- Carries one fixed contact of a snap switch and brings it out to a push-on lead. Each switch has two, one above the moving contact and one below: 2,000,000 a year. One shape for both is wanted.
- Datum: x from the switch body's middle, y from the tab's mid-plane.
- Lead: receptacle for a 4.8×0.5 mm tab, 6.4 mm of engagement, pushed on toward −x with up to 45 N. The contact must not shift.
- Case: moulded plastic, end wall at x 13.9. It can hold strip up to 6.4 mm wide in a slot of any outline that is open on one side.
- Contact: a rivet with a 1.5 mm shank and a 3 mm head, at x 6.8 and y 2, on either face.
- At the level of the contact's seat, y 2, other parts of the switch come as far as x 4.
- 0.2 A at 30 V DC, dry indoor air.

The contact sits 2 mm off the tab's plane, so the strip has to step somewhere. I put the step inside the case, as a 45 degree crank between x 9.5 and 11.5. There its slant also bears against the slot and takes the receptacle's push, so the contact stays put.

The piece is C260 brass, 0.5 mm thick like the tab, pierced, notched and cranked in a progressive die, then tumbled and nickel-plated. The strip is symmetrical across its width and has a plain 1.6 mm hole, so the rivet can go in from either face. One die then makes both terminals.

The strip keeps its full 6.4 mm up to shoulders 3.8 mm outside the case. The tab beyond is 6.5 mm long, enough for the receptacle's 6.4 mm, with 1 mm chamfers to lead it on and a 1.7 mm hole.

The part in CadQuery (millimetres):

```python
"""Terminal."""

import math

import cadquery as cq

STRIP_T, STRIP_W, BEND_R = 0.5, 6.4, 0.5
TAB_W, TAB_L, TAB_CHAMFER, TAB_HOLE, TAB_HOLE_AT = 4.8, 6.5, 1, 1.7, 3.2
TAB_END = 24.2
CRANK, CRANK_X, TERMINAL_START = 2, 11.5, 4.8
CONTACT_X = 6.8
RIVET_HOLE = 1.6


def cranked_strip():
    """The strip at full width, with its two 45 degree bends."""
    half = STRIP_T / 2
    miter = half * math.tan(math.radians(22.5))
    upper_top = (CRANK_X - CRANK + miter, CRANK + half)
    upper_bottom = (CRANK_X - CRANK - miter, CRANK - half)
    lower_top = (CRANK_X + miter, half)
    lower_bottom = (CRANK_X - miter, -half)

    strip = (
        cq.Workplane("XY")
        .polyline([
            (TERMINAL_START, CRANK + half),
            upper_top,
            lower_top,
            (TAB_END, half),
            (TAB_END, -half),
            lower_bottom,
            upper_bottom,
            (TERMINAL_START, CRANK - half),
        ])
        .close()
        .extrude(STRIP_W / 2, both=True)
    )
    for (x, y), radius in [
        (upper_top, BEND_R + STRIP_T),
        (upper_bottom, BEND_R),
        (lower_top, BEND_R),
        (lower_bottom, BEND_R + STRIP_T),
    ]:
        corner = cq.selectors.NearestToPointSelector((x, y, 0))
        strip = strip.edges("|Z").edges(corner).fillet(radius)
    return strip


def tab_offcut(end, y):
    """What is cut from the strip round a push-on tab that ends at x = end."""
    start = cq.Workplane("XY", origin=(end - TAB_L, y, 0))
    tab = (
        start.box(TAB_L, 2 * STRIP_T, TAB_W, centered=(False, True, True))
        .edges("|Y and >X")
        .chamfer(TAB_CHAMFER)
    )
    hole = (
        cq.Workplane("XZ", origin=(end - TAB_HOLE_AT, y, 0))
        .circle(TAB_HOLE / 2)
        .extrude(STRIP_T, both=True)
    )
    return (
        start.box(TAB_L + 1, 2 * STRIP_T, STRIP_W + 1, centered=(False, True, True))
        .cut(tab)
        .union(hole)
    )


rivet_hole = (
    cq.Workplane("XZ", origin=(CONTACT_X, CRANK, 0))
    .circle(RIVET_HOLE / 2)
    .extrude(STRIP_T, both=True)
)

result = cranked_strip().cut(tab_offcut(TAB_END, 0)).cut(rivet_hole)
```
